A gripper hangs from the lower end of a vertical aluminium ram, on one bracket at each side. Design that bracket; both sides use the same piece.

- Ram: flank 60 mm high, with two 8 mm T-slots 18 mm either side of its middle. It may be drilled right through. Datum: the flank, and the ram's end face.
- Gripper: flat seat level with the ram's end, six M6 screws at 35, 88 and 141 mm from the flank, 16 mm either side of the middle.
- A 4.76 mm web, 122 mm each way, will be welded into the bracket's inner corner, on the middle line.
- Load per side: 750 N away from the ram's end, at the gripper screws' centre.
- Coolant and chips. 80 a year.

Two faces at a right angle suggest one bent strip: S235, 4.76 mm thick and 58 mm wide, laser-cut with its holes and folded once to a 5 mm inside radius. At 58 mm it stays within the ram's flank.

The strip alone would not do. At the corner the load has a lever of about 83 mm, so 62 Nm acts on a section modulus of 219 mm3: 285 MPa, above the steel's yield. The web in the corner carries that moment, and the strip only spreads it to the screws.

The leg on the ram is 150 mm long, with four 9 mm holes at 45 and 105 mm, on the lines of the T-slots. M8 bolts pass through the ram and clamp both brackets, so no thread in aluminium carries the gripper. The other leg is 160 mm long with six 6.6 mm holes. All screws clear the web.

The part in OpenSCAD (millimetres):

```openscad
// Wing.

$fn = 96;
eps = 0.01;

THIN = 4.76;
CLEAR_6 = 6.6;  // ISO 273, medium
CLEAR_8 = 9;
RAM_H = 60;
SLOT_Z = [RAM_H / 2 - 18, RAM_H / 2 + 18];
WING_ALONG = 150;
WING_OUT = 160;
WING_H = 58;
WING_R = 5;
WING_BOLT_Y = [45, 105];
WING_HOLE_X = [35, 88, 141];
WING_HOLE_Z = [-16, 16];

function arc(c, r, a0, a1, n = $fn / 4) =
    [for (i = [0:n]) let (a = a0 + (a1 - a0) * i / n) c + r * [cos(a), sin(a)]];

module holes(points, d, z0, z1) {
    for (p = points)
        translate([p[0], p[1], z0 - eps])
            cylinder(d = d, h = z1 - z0 + 2 * eps);
}

// An angled sheet's cross-section, its outer corner at the origin, bent to the inside radius r.
module bent_section(out, along, t, r) {
    c = [r + t, r + t];
    polygon(concat(
        [[out, 0]],
        arc(c, r + t, 270, 180),
        [[0, along], [t, along]],
        arc(c, r, 180, 270),
        [[out, t]]
    ));
}

WING_Z = [for (z = SLOT_Z) z - RAM_H / 2];

difference() {
    translate([0, 0, -WING_H / 2])
        linear_extrude(height = WING_H)
            bent_section(WING_OUT, WING_ALONG, THIN, WING_R);
    rotate([90, 0, 90])
        holes([for (y = WING_BOLT_Y, z = WING_Z) [y, z]], CLEAR_8, 0, THIN);
    rotate([90, 0, 0])
        holes([for (x = WING_HOLE_X, z = WING_HOLE_Z) [x, z]], CLEAR_6, -THIN, 0);
}
```
